The fixed shaft of a wheel hub motor lies in a slot on the underside of a suspension arm. This part holds it there, and lets the motor drop out for service. Measures are from the shaft's axis and the arm's middle plane.

- The shaft's lower flat is 6.5 below the axis and 11 wide. It runs from 17 inboard to a shoulder 23 outboard. The shaft is hollow: a bore of 9 for the motor's leads leaves 2 behind the flat.
- The arm's underside is 6 below the axis and ends 23 ahead of it. It has M6 threads at 12 to each side of the middle plane, 15 ahead of and behind the axis.
- Motor torque to hold: 10 N m.
- Nothing, screw heads included, may hang more than 32 below the axis, for door sills.
- 4,000 a year; indoors, on mopped floors.

The flat stands 0.5 mm below the arm, so a plain flat plate presses on the shaft alone and never on the arm. No step or groove is needed, and the part is a piece of 40 × 12 mm bar in aluminium 6061-T6, sawn 46 mm long and drilled with four 6.6 mm holes.

Four M6 screws at 4 N m give about 3.3 kN each, 13 kN in all. To turn the shaft, 10 N m would have to lift it over the flat's edge, 5.5 mm from the middle, which takes only 1.8 kN. More torque on the screws would only load the hollow shaft: the 10 N m usual for M6 would squeeze it with 33 kN.

The screws bend the plate over the shaft. Half the force at 15 mm, less the flat's own spread, makes 82 N m; on 40 × 12² / 6 = 960 mm³ that is 85 MPa, about a third of the alloy's yield. With 6 mm screw heads it reaches 24.5 mm below the axis. The 40 mm width ends 3 mm short of the shaft's shoulder.

The model, in CadQuery:

```python
"""Shaft clamp. Bears on the shaft's lower flat and stays clear of the arm, so that its screws squeeze the shaft; they are tightened to 4 N m.
Its top face is z = 0, 6.5 below the shaft's axis; x runs along the shaft, from the arm's middle plane."""

import cadquery as cq

CLEAR = {3: 3.4, 4: 4.5, 5: 5.5, 6: 6.6, 10: 10.5}
CLAMP = (40, 46, 12)
CLAMP_SCREWS = (12, 15)


def pairs(points):
    """Each point on the right, and its twin on the left."""
    return [(s * p[0], *p[1:]) for p in points for s in (1, -1)]


def fours(x, y):
    return pairs([(x, -y), (x, y)])


result = (
    cq.Workplane("XY")
    .box(*CLAMP, centered=(True, True, False))
    .translate((0, 0, -CLAMP[2]))
    .faces(">Z")
    .workplane(origin=(0, 0, 0))
    .pushPoints(fours(*CLAMP_SCREWS))
    .hole(CLEAR[6])
)
```
